- Link between a robot's shoulder, at (0, 0), and elbow, at (0, 205). Points are (x, z), y is outward; mm.
- Shoulder gear: 62 disc, face y 70.5; twelve M4 on a 52 circle from 15°; 4 mm dowel at (26, 0); 20 mm cable tube pressed in.
- Shoulder wall ends at y 66. Stop pin 10×35 at (0, −54.5) reaches y 60.
- Elbow gear: seat y 83.5, flange 84, body 64×28.5; twelve M3 on a 74 circle from 15°.
- Elbow's stop: 13 mm sleeve at radius 47 to y 74, its centre sweeping 131.5 to 392.5°.
- Brake: seat y 116, pilot 52, case 80; three M3 on a 72 circle from 150°.
- Motor 60 square, 56 deep, at (0, 85); plate at y 130, M4 at (±39, 115), (±8, 46).
- Cover at y 130: M3 at (±32, −39), (±49, 62), (±46.5, 165).
- Cable clip at y 79: M3 at (31.9, 9.6), (39.1, 20.4).
- Setting-pin notches: radius 65, 13°; elbow radius 43.5, 90°.
- 82 N m bending, 25 N m twist; 400 yearly.

The load hangs to one side, so this link is twisted as well as bent. A closed section resists twist far better than an open tray. I make a hollow box, 62 mm deep, with 4.5 mm nominal walls and a 6 mm outer web. The web has windows only for the shoulder screws and cable clip, the motor and the elbow drive. The last two run together, so from z 52 to 248 the section is not closed: it is a channel with lips. The bridge below the motor and the rim beyond the elbow tie its sides together, and its stiffness in twist rests on them. Its strength does not: at the motor the bare channel has a torsion constant of about 10 000 mm⁴, so 25 N m brings 25 000 × 6 / 10 000 = 15 N/mm² of shear in the 6 mm lips, and A356-T6 yields near 95.

Such a box needs a core, and 400 a year pays for a sand pattern but not for a die. The material is A356, tempered to T6. The windows also support the core and let it be cleaned out.

- The inner floor is thickened round both joints. The shoulder screws clamp 8.5 mm of metal.
- The elbow's gear seat and brake pilot are bored from the same side, so that they share one axis.
- The brake stands on a ring with three posts, which leaves its surroundings hollow.
- The stop pin sits 27 mm deep in a boss of its own.
- The motor's rear end clears the floor by 1.5 mm.

The model, in FreeCAD:

```python
"""Upper arm."""

import math

import FreeCAD as App
import Part
from FreeCAD import Vector

CENTRE = [(0, 0)]
PITCH = {2.5: 0.45, 3: 0.5, 4: 0.7, 5: 0.8, 6: 1, 8: 1.25, 9: 0.75}
CLEARANCE = {2.5: 2.9, 3: 3.4, 4: 4.5, 5: 5.5, 6: 6.6, 8: 9}
WALL = 4.5
STOCK = 2.5
LEAD_IN = 0.4
BOSS_R = 5.5


def side(x, z, y):
    return Vector(x, y, z)


def polar(radius, angle, about=(0, 0)):
    return about[0] + radius * math.cos(math.radians(angle)), about[1] + radius * math.sin(math.radians(angle))


def bolt_circle(pcd, number, start=0, about=(0, 0)):
    return [polar(pcd / 2, start + 360 * k / number, about) for k in range(number)]


def laid(items, about, angle):
    """Points or circles, turned by an angle and moved to a place."""
    return [(*polar(v, angle + 90, polar(u, angle, about)), *rest) for u, v, *rest in items]


def rounded(u0, u1, v0, v1, r):
    """A rectangle as its four corner circles."""
    return [(u1 - r, v1 - r, r), (u0 + r, v1 - r, r), (u0 + r, v0 + r, r), (u1 - r, v0 + r, r)]


UPPER_ARM = 205
J3 = (0, UPPER_ARM)
TRAVEL = {"J3": (-120, 136)}
STOPS = {"J2": dict(radius=54.5, angle=270, pin=10, depth=27), "J3": dict(radius=47, angle=180, pad=13, groove=14)}
OVERRUN = 2.5  # degrees from the controller's limit to the stop
MARK_D, MARK_L = 3, 4
MARKS = {"J2": (65, 13), "J3": (43.5, 90)}  # radius, angle
GEAR_20 = dict(bore=21, out_d=62, out_pcd=52, out_screws=12, out_m=4)
GEAR_17 = dict(od=84, pcd=74, screws=12, body=64, depth=28.5, face=20)
PILOT, HUB_WALL = 2.5, 8.5  # depth of an output in its link, and the link's wall under the screws
DOWEL_L = {3: 8, 4: 10, 5: 16}
TUBE_WALL, TUBE_LIP, TUBE_GROUND, MOUTH_CHAMFER = 0.5, 1.5, 0.1, 0.8  # cable tubes
BEARING_D = 52
BRAKE_PCD = 72
BELT_J3 = dict(teeth=124, driver=40, driven=48)
BELT_PITCH = 3
PLATE_SCREWS = [(30, 39), (-39, 8), (-39, -8), (30, -39)]
BRACKET_HOLES = 13


def pitch_radius(teeth):
    return teeth * BELT_PITCH / math.tau


def centres(belt):
    free = BELT_PITCH * (belt["teeth"] - (belt["driver"] + belt["driven"]) / 2)
    return (free + math.sqrt(free**2 - 8 * (pitch_radius(belt["driven"]) - pitch_radius(belt["driver"])) ** 2)) / 4


def flange_holes(gear, about=(0, 0)):
    return bolt_circle(gear["pcd"], gear["screws"], 180 / gear["screws"], about)


def output_holes(gear):
    return bolt_circle(gear["out_pcd"], gear["out_screws"], 180 / gear["out_screws"])


def output_dowel(gear):
    return gear["out_pcd"] / 2, 0


def tube_diameter(gear):
    return gear["bore"] - 1


def bracket_holes(spot, angle):
    return laid([(0, BRACKET_HOLES / 2), (0, -BRACKET_HOLES / 2)], spot, angle)


BARREL_FACE = 66
ARM_FACE, ARM_PARTING, ARM_RIM, ARM_TAPER = 68, 76, 130, (9, 3)
ARM = [(0, 0, 67), (*J3, 56)]
J3_MOTOR = (0, UPPER_ARM - centres(BELT_J3))
ARM_SCREWS = [(-32, -39), (32, -39), (-49, 62), (49, 62), (-46.5, 165), (46.5, 165)]
J2_FACE, J3_FACE = ARM_FACE + PILOT, BARREL_FACE - PILOT
J3_SEAT = J3_FACE + GEAR_17["face"]
BRAKE_Y = 116
J3_BORE_END, BRAKE_RING_R, BRAKE_RING_T = J3_SEAT + GEAR_17["depth"] + 0.5, 42, 6  # the ring that centres the J3 brake
BRAKE_POSTS, ARM_BRACKET, TEE_PAD = bolt_circle(BRAKE_PCD, 3, 150, J3), ((35.5, 15), 146), (31, 19)
ARM_BRACKET = ARM_BRACKET


def pin_cuts(name, spot, d, face, floor, past=5):
    """The seat of a pressed m6 pin, reamed under size. The drill goes right through, so that the air leaves. The dowel can be driven out through it; the stop pin cannot, as the web covers its hole."""
    return [("punch hole", "drill", [spot], d - 0.2, face, floor + past), (name, "ream", [spot], d - 0.03, face, floor)]


def hub_cuts(gear, mouth, wall=HUB_WALL):
    """Where a link sits on a gear's output: pilot, the cable tube's seat and lip, the screw holes and the dowel."""
    face, tube = mouth + PILOT, tube_diameter(gear)
    return [
        ("output pilot", "bore", CENTRE, gear["out_d"] + 0.04, mouth, face),
        ("cable way", "drill", CENTRE, tube - 2 * TUBE_WALL, face, face + wall + 3),
        ("cable tube seat", "bore", CENTRE, tube - TUBE_GROUND - 0.04, face, face + wall - TUBE_LIP),
        ("output screws", "drill", output_holes(gear), CLEARANCE[gear["out_m"]], face, face + wall + 3),
        *pin_cuts("output dowel", output_dowel(gear), gear["out_m"], face, face + DOWEL_L[gear["out_m"]] / 2, 6),
    ]


def mouth_cut(gear, level):
    """Breaks the lip over which the harness leaves a cable tube."""
    return ("cable mouth", "sink", CENTRE, tube_diameter(gear) - 2 * TUBE_WALL, level, level - TUBE_LIP)


def mark_cut(axis, face, about=(0, 0), run=5):
    radius, angle = MARKS[axis]
    return (f"{axis} zero mark", "notch", [polar(r, angle, about) for r in (radius + run, radius)], MARK_D, face, face + MARK_L)


def stop_spot(axis, about=(0, 0)):
    return polar(STOPS[axis]["radius"], STOPS[axis]["angle"], about)


def stop_pin_cuts(axis, face):
    return pin_cuts(f"{axis} stop pin", stop_spot(axis), STOPS[axis]["pin"], face, face + STOPS[axis]["depth"])


def stop_groove(axis, about, zero, sense, start, end):
    """zero: the angle at which the pin lies when the axis stands at 0. sense: the way it goes from there."""
    stop, (first, last) = STOPS[axis], sorted(zero + sense * angle for angle in TRAVEL[axis])
    beyond = OVERRUN - math.degrees((stop["groove"] - stop["pad"]) / 2 / stop["radius"])
    arc = [polar(stop["radius"], angle, about) for angle in (first - beyond, (first + last) / 2, last + beyond)]
    return (f"{axis} stop groove", "groove", arc, stop["groove"], start, end)


# name, kind, spots, d, start, end
ARM_CUTS = [
    ("inner face", "face", rounded(-135, 100, -85, 280, 25), 0, ARM_FACE - STOCK, ARM_FACE),
    *hub_cuts(GEAR_20, ARM_FACE),
    ("gear recess", "recess", [J3], GEAR_17["od"] + 2, ARM_FACE, J3_SEAT),
    ("gear seat", "bore", [J3], GEAR_17["body"] + 0.04, J3_SEAT, J3_BORE_END),
    ("brake pilot", "bore", [J3], BEARING_D + 0.03, J3_BORE_END, BRAKE_Y + 4),
    stop_groove("J3", J3, STOPS["J3"]["angle"] + 90, -1, ARM_FACE, ARM_FACE + 8),
    mark_cut("J2", ARM_FACE),
    mark_cut("J3", ARM_FACE, J3, -5),
    *stop_pin_cuts("J2", ARM_FACE),
    ("gear screws", "tap", flange_holes(GEAR_17, J3), 3, J3_SEAT, 92),
    ("bracket screws", "tap", bracket_holes(*ARM_BRACKET), 3, ARM_FACE, 83),
    ("cover face", "face", rounded(-135, 100, -85, 280, 25), 0, ARM_RIM + STOCK, ARM_RIM),
    ("output screw seat", "pocket", [(0, 0, 30.5), (*TEE_PAD, 13)], 0, J2_FACE + HUB_WALL + 3, J2_FACE + HUB_WALL),
    ("brake seat", "recess", [J3], 86, ARM_RIM, BRAKE_Y),
    ("brake pilot's lead-in", "chamfer", [J3], BEARING_D + 0.03, BRAKE_Y, J3_BORE_END),
    ("brake screws", "tap", BRAKE_POSTS, 3, BRAKE_Y, BRAKE_Y - 9),
    ("motor plate screws", "tap", laid(PLATE_SCREWS, J3_MOTOR, 90), 4, ARM_RIM, ARM_RIM - 8),
    ("cover screws", "tap", ARM_SCREWS, 3, ARM_RIM, ARM_RIM - 8),
]
ARM_JIG_CUTS = [mouth_cut(GEAR_20, J2_FACE + HUB_WALL)]


def tangents(circles):
    """For each circle of an outline, the angles at which the outline reaches and leaves it."""
    leave = [math.degrees(math.atan2(b[1] - a[1], b[0] - a[0]) - math.acos((a[2] - b[2]) / math.dist(a[:2], b[:2]))) for a, b in zip(circles, circles[1:] + circles[:1])]
    return [(leave[k - 1], leave[k - 1] + (leave[k] - leave[k - 1]) % 360) for k in range(len(circles))]


def outline(circles, level=0, inset=0):
    """Lines and arcs drawn anticlockwise round a list of circles."""
    insets = inset if isinstance(inset, tuple) else [inset] * len(circles)
    circles = [(u, v, r - less) for (u, v, r), less in zip(circles, insets)]
    if len(circles) == 1:
        u, v, r = circles[0]
        return Part.Wire([Part.makeCircle(r, side(u, v, level), side(0, 0, 1))])
    arcs = [[side(*polar(r, angle, (u, v)), level) for angle in (a, (a + b) / 2, b)] for (u, v, r), (a, b) in zip(circles, tangents(circles))]
    edges = []
    for arc, after in zip(arcs, arcs[1:] + arcs[:1]):
        edges += [Part.Arc(*arc).toShape(), Part.LineSegment(arc[2], after[0]).toShape()]
    return Part.Wire(edges)


def lofted(circles, levels):
    """An outline lofted through levels, each (level, inset) or (level, inset, radius of the edge there)."""
    body = Part.makeLoft([outline(circles, *level[:2]) for level in levels], True, True)
    for level, _, *radius in levels:
        if radius:
            body = body.makeFillet(radius[0], [edge for edge in body.Edges if abs(edge.CenterOfMass.y - level) < 1e-4])
    return body


def post(spot, radius, top, root, draft=1.5):
    """A round boss or core pin that widens from its top to its root."""
    return lofted([(*spot, radius)], [(top, 0), (root, -abs(root - top) * math.tan(math.radians(draft)))])


def rod(spot, d, start, end):
    return Part.makeCylinder(d / 2, abs(end - start), side(*spot, min(start, end)), side(0, 0, 1))


def slot_arc(spots, d, level):
    """A slot of width d along the arc through three spots."""
    points = [side(*spot, level) for spot in spots]
    arc = Part.Arc(*points).toShape()
    centre, reach = arc.Curve.Center, d / 2 / arc.Curve.Radius
    inner = [centre + (point - centre) * (1 - reach) for point in points]
    outer = [centre + (point - centre) * (1 + reach) for point in points]
    tail = points[0] - arc.tangentAt(arc.FirstParameter) * (d / 2)
    tip = points[2] + arc.tangentAt(arc.LastParameter) * (d / 2)
    return Part.Wire([
        Part.Arc(*outer).toShape(),
        Part.Arc(outer[2], tip, inner[2]).toShape(),
        Part.Arc(inner[2], inner[1], inner[0]).toShape(),
        Part.Arc(inner[0], tail, outer[0]).toShape(),
    ])


def drilled_past(d):
    """Diameter of the drill that goes before a tap, and how much deeper it goes."""
    return d - PITCH[d], 3 * PITCH[d]


def machine(part, cuts):
    """Takes machined features out of a part."""
    for _, kind, spots, d, start, end in cuts:
        way = math.copysign(1, end - start)
        depth = side(0, 0, end - start)
        if kind in ("face", "pocket"):
            tools = [Part.Face(outline(spots, start)).extrude(depth)]
        elif kind == "notch":
            tools = [Part.Face(outline([(*spot, d / 2) for spot in spots], start)).extrude(depth)]
        elif kind == "sink":
            tools = [Part.makeCone(d / 2 + MOUTH_CHAMFER, d / 2 - MOUTH_CHAMFER, 2 * MOUTH_CHAMFER, side(*spot, start), side(0, 0, way)) for spot in spots]
        elif kind == "chamfer":
            tools = []
        elif kind == "groove":
            tools = [Part.Face(slot_arc(spots, d, start)).extrude(depth)]
        else:
            tools = [rod(spot, d, start, end) for spot in spots]
        if kind == "tap":
            drill, past = drilled_past(d)
            tools += [rod(spot, drill, end, end + way * past) for spot in spots]
        if kind in ("bore", "chamfer"):
            tools += [Part.makeCone(d / 2 + LEAD_IN, d / 2 - LEAD_IN, 2 * LEAD_IN, side(*spot, start), side(0, 0, way)) for spot in spots]
        part = part.cut(tools)
    return part


MOTOR_WINDOW = rounded(-33, 98, -32, 32, 6)


def arm_outer():
    return lofted(ARM, [(ARM_FACE - STOCK, 0.3, 4), (ARM_PARTING, 0), (ARM_RIM + STOCK, ARM_TAPER)])


ARM_WINDOWS = [[(0, 0, 33), (*TEE_PAD, 15)], laid(MOTOR_WINDOW, J3_MOTOR, 90), [(*J3, 41)]]


def arm_cores():
    floor, web = ARM_FACE + WALL, ARM_RIM - 6
    room = lofted(ARM, [(floor, WALL, 3), (web, tuple(WALL + 0.85 * taper for taper in ARM_TAPER), 3)])
    room = room.cut(lofted([(0, 0, 36), (*TEE_PAD, 15)], [(J2_FACE + HUB_WALL + 1.5, 0, 2), (floor - 1, -0.5)]))  # J2 hub
    room = room.cut(post(stop_spot("J2"), STOPS["J2"]["pin"], ARM_FACE + STOPS["J2"]["depth"] + 2, floor - 1))
    room = room.cut([post(J3, 57, ARM_FACE + 12, floor - 1), post(J3, 52, J3_SEAT + 6.5, floor - 1)])  # seat of the J3 gear
    boss = post(BRAKE_POSTS[0], BOSS_R, BRAKE_Y, J3_SEAT)
    room = room.cut([boss.rotated(side(*J3, 0), side(0, 0, 1), angle) for angle in (0, 120, 240)])
    room = room.cut(post(J3, BRAKE_RING_R, BRAKE_Y + 2, BRAKE_Y - BRAKE_RING_T))  # seat of the J3 brake, on three posts
    room = room.fuse(post(J3, BEARING_D / 2 - STOCK, BRAKE_Y + 3, BRAKE_Y - BRAKE_RING_T - 1))
    room = room.fuse(post(J3, 29, J3_SEAT + 10, J3_SEAT - 5))
    room = room.fuse(post(J3, 40, J3_SEAT - STOCK, ARM_FACE - STOCK - 1))
    room = room.fuse([lofted(circles, [(ARM_RIM + STOCK + 1, 0), (web - 2, -0.3)]) for circles in ARM_WINDOWS])
    return room.removeSplitter()


outer = arm_outer()
cores = arm_cores()
cuts = ARM_CUTS + ARM_JIG_CUTS

piece = machine(outer.cut(cores), cuts)

result = piece.removeSplitter()
Part.show(result)
```
